An angle encoder has to sit behind a hydraulic actuator's shaft, held true to it. Distances are from the actuator's rear face.
- Rear face: a 90 mm recess, 7 deep, centred on the shaft within 0.11 mm; four M5 threads on a 112 mm circle at 45°. Stay within 140 mm diameter, as a hose fitting sits below.
- Shaft: 80 mm thick up to 5 mm inside the face, then a 30 mm neck to 4 mm out and a 10 mm stub that ends 17 mm out. It turns ±60°.
- Coupling: bellows, 21 mm diameter, 26 long, from 7 to 33 mm out. It has a clamp screw in each 8 mm hub and accepts 0.2 mm of offset.
- Encoder: 58 mm body, pilot 50 × 3.2, three M4 threads on a 42 mm circle, shaft 6 mm and 10 long.
- A round cover, 68 mm bore, slips over this part and is screwed to it from the side, with three M4 screws evenly spaced 22 mm out, one of them at the bottom.
- Negligible load, some oil mist. Twelve a year.

Alignment is the whole task, and the load is almost nothing, so the bracket is turned from 6061-T6 bar. A spigot with 0.1 mm of play centres it in the actuator's recess. The encoder's seat has 0.04 mm. Together they allow 0.07 mm of offset, and the recess itself may lie 0.11 mm off the shaft. The sum, 0.18 mm, is only just inside the 0.2 mm that the bellows accept, so the seat's axis must lie within 0.015 mm of the spigot's.

The encoder's face sits 36 mm out, so its 10 mm shaft reaches 7 mm into the coupling. The wall that carries it is 5 mm thick, with a 26 mm eye. The coupling can be clamped to the encoder first, in the open, and then passed through. The encoder's screws go in from the inside, before the bracket is mounted.

That leaves one clamp screw to tighten in place, through a 10 mm hole in the side. The flange is 126 mm wide and 6 mm thick. Three M4 threads in the barrel hold the cover.

The part in FreeCAD (millimetres):

```python
"""Sensor bracket. z runs out from the actuator's rear face, and y points up."""

import FreeCAD as App
import Part
from FreeCAD import Vector
from math import cos, radians, sin

EDGE = 1  # chamfer on the barrel's end
LEAD = 0.5  # lead-in on spigot, bore and seat, and chamfer on the flange
SPIGOT_PLAY, ENCODER_PLAY = 0.1, 0.04  # on the diameters of the sensor bracket's spigot and of its seat; the bellows take up 0.2
WIPER_D = 90
BRACKET_FLANGE_D, BRACKET_FLANGE_T, BRACKET_CIRCLE, BRACKET_SPIGOT = 126, 6, 112, 3
BRACKET_D, BRACKET_BORE, BRACKET_WALL_Z, BRACKET_EYE = 68, 56, 31, 26
KEY_HOLE_D, KEY_HOLE_Z = 10, 12.5
ENCODER_Z = 36
ENCODER_PILOT_D, ENCODER_PILOT_H, ENCODER_CIRCLE = 50, 3, 42  # 58 mm synchro flange; the seat is 0.2 shallower than the pilot, so that the pilot's face bears
COVER_SCREW_Z = 22
COVER_PLAY = 0.15
THREADS = {"M4": 4}  # major diameters
BACK = Vector(0, 1, 0)
UP = Vector(0, 0, 1)


def polar(r, angle):
    return r * cos(radians(angle)), r * sin(radians(angle))


def circle_of(d, count, start=0):
    return [polar(d / 2, start + 360 * k / count) for k in range(count)]


def at_z(points, z):
    return [Vector(x, y, z) for x, y in points]


def section(corners):
    """Half the section of a round piece, from its corners as (radius, z) or (radius, z, chamfer)."""
    points = []
    for k, (r, z, *chamfer) in enumerate(corners):
        here = Vector(r, 0, z)
        if not chamfer:
            points.append(here)
            continue
        for i in (k - 1, k + 1):
            x, y = corners[i % len(corners)][:2]
            points.append(here + (Vector(x, 0, y) - here).normalize() * chamfer[0])
    return Part.Face(Part.makePolygon(points + points[:1]))


def drill(at, out, d, depth):
    """Cutters for through holes: depth is measured from the face, and they start 1 mm outside it."""
    return [Part.makeCylinder(d / 2, depth + 1, point + out, out * -1) for point in at]


BRACKET_SCREWS = circle_of(BRACKET_CIRCLE, 4, 45)
BRACKET_END = ENCODER_Z + ENCODER_PILOT_H
BRACKET_R, SPIGOT_R = (BRACKET_D - COVER_PLAY) / 2, (WIPER_D - SPIGOT_PLAY) / 2
ENCODER_SEAT_R = (ENCODER_PILOT_D + ENCODER_PLAY) / 2
BRACKET_RING_SIDE = [(BRACKET_BORE / 2, -BRACKET_SPIGOT, LEAD), (BRACKET_BORE / 2, BRACKET_WALL_Z), (BRACKET_EYE / 2, BRACKET_WALL_Z)]
BRACKET_ENCODER_SIDE = [(BRACKET_EYE / 2, ENCODER_Z), (ENCODER_SEAT_R, ENCODER_Z), (ENCODER_SEAT_R, BRACKET_END, LEAD)]
BRACKET_CORNERS = [*BRACKET_RING_SIDE, *BRACKET_ENCODER_SIDE, (BRACKET_R, BRACKET_END, EDGE), (BRACKET_R, BRACKET_FLANGE_T),
                   (BRACKET_FLANGE_D / 2, BRACKET_FLANGE_T, LEAD), (BRACKET_FLANGE_D / 2, 0, LEAD), (SPIGOT_R, 0), (SPIGOT_R, -BRACKET_SPIGOT, LEAD)]
ENCODER_SCREWS = circle_of(ENCODER_CIRCLE, 3, 30)
COVER_SCREW_ANGLES = (30, 150, 270)

# bracket screws and encoder screws
BRACKET_HOLES = [
    *drill(at_z(BRACKET_SCREWS, BRACKET_FLANGE_T), UP, 5.5, BRACKET_FLANGE_T + 1),
    *drill(at_z(ENCODER_SCREWS, ENCODER_Z), UP, 4.5, ENCODER_Z - BRACKET_WALL_Z + 1),
]
# key hole and cover screws
BRACKET_RADIAL_HOLES = drill([Vector(0, BRACKET_R, KEY_HOLE_Z)], BACK, KEY_HOLE_D, 8)
for angle in COVER_SCREW_ANGLES:
    BRACKET_RADIAL_HOLES += drill(at_z([polar(BRACKET_R, angle)], COVER_SCREW_Z), Vector(*polar(1, angle), 0), THREADS["M4"], 8)

bracket = section(BRACKET_CORNERS).revolve(Vector(0, 0, 0), UP, 360)
bracket = bracket.cut(BRACKET_HOLES + BRACKET_RADIAL_HOLES)

result = bracket
Part.show(result)
```
